- Job: hold the rear rubber blade of a floor squeegee evenly against its steel rib, and come off when the blade is worn.
- Datum: the vertical axis of the blade's arc, and the floor.
- The blade is 3 mm thick. Its outer face has a radius of 720 mm, and it runs 37 degrees to each side of the middle, from the floor to 62 mm up.
- The rib behind it has six M5 threads, 46 mm above the floor, at 7, 20 and 34 degrees on each side.
- The blade's lowest 30 mm must stay free to bend.
- A beam overhangs from 62 mm upward.
- Drag on the blade: about 100 N, spread along it.
- Dirty water and detergent, all day.
- 200 a year.

Screws alone would pinch the rubber at six points and let it gape between them. A strip spreads their force over the blade's whole arc, about 930 mm.

It is laser-cut from 2 mm stainless 304, which stands the dirty water, and rolled to an inner radius of 720 mm to match the blade. At 24 mm high it reaches 12 mm above and below the screws. Its lower edge is 34 mm off the floor, so the blade's working part stays free.

The widest gap between screws is 14 degrees, or 176 mm. Six 5.5 mm holes clear the M5 screws, and the same screws release the blade for changing.

CAD program (CadQuery, mm):

```python
"""Rear band. The floor is z = 0; the vertical axis of the blade's arc stands at x = 0, y = 480, and the band lies on its +y side."""

import math
import cadquery as cq

CLEAR = {3: 3.4, 4: 4.5, 5: 5.5, 6: 6.6, 8: 9, 10: 11, 22: 22.3}
BLADE_T = 3
BAND_T = 2
REAR_ARC = (480, 712, 37)  # rib: centre, inner radius, half angle; it closes up at the ends
REAR_SCREWS = (-34, -20, -7, 7, 20, 34)
RIB_T = 5
BLADE_SCREW_Z = 46


def sin(a):
    return math.sin(math.radians(a))


def cos(a):
    return math.cos(math.radians(a))


centre, rib_r, half = REAR_ARC
r, t = rib_r + RIB_T + BLADE_T, BAND_T
z0, z1 = BLADE_SCREW_Z - 12, BLADE_SCREW_Z + 12

strip = (
    cq.Workplane("XY", origin=(0, centre, z0))
    .moveTo(-r * sin(half), r * cos(half))
    .threePointArc((0, r), (r * sin(half), r * cos(half)))
    .lineTo((r + t) * sin(half), (r + t) * cos(half))
    .threePointArc((0, r + t), (-(r + t) * sin(half), (r + t) * cos(half)))
    .close()
    .extrude(z1 - z0)
)

for a in REAR_SCREWS:
    """A radial screw of a squeegee blade."""
    radial = cq.Plane(origin=(0, centre, BLADE_SCREW_Z), xDir=(0, 0, 1), normal=(-sin(a), cos(a), 0))
    strip = strip.cut(
        cq.Workplane(radial).workplane(offset=r + t - 11).circle(CLEAR[5] / 2).extrude(11 + 1)
    )

result = strip
```
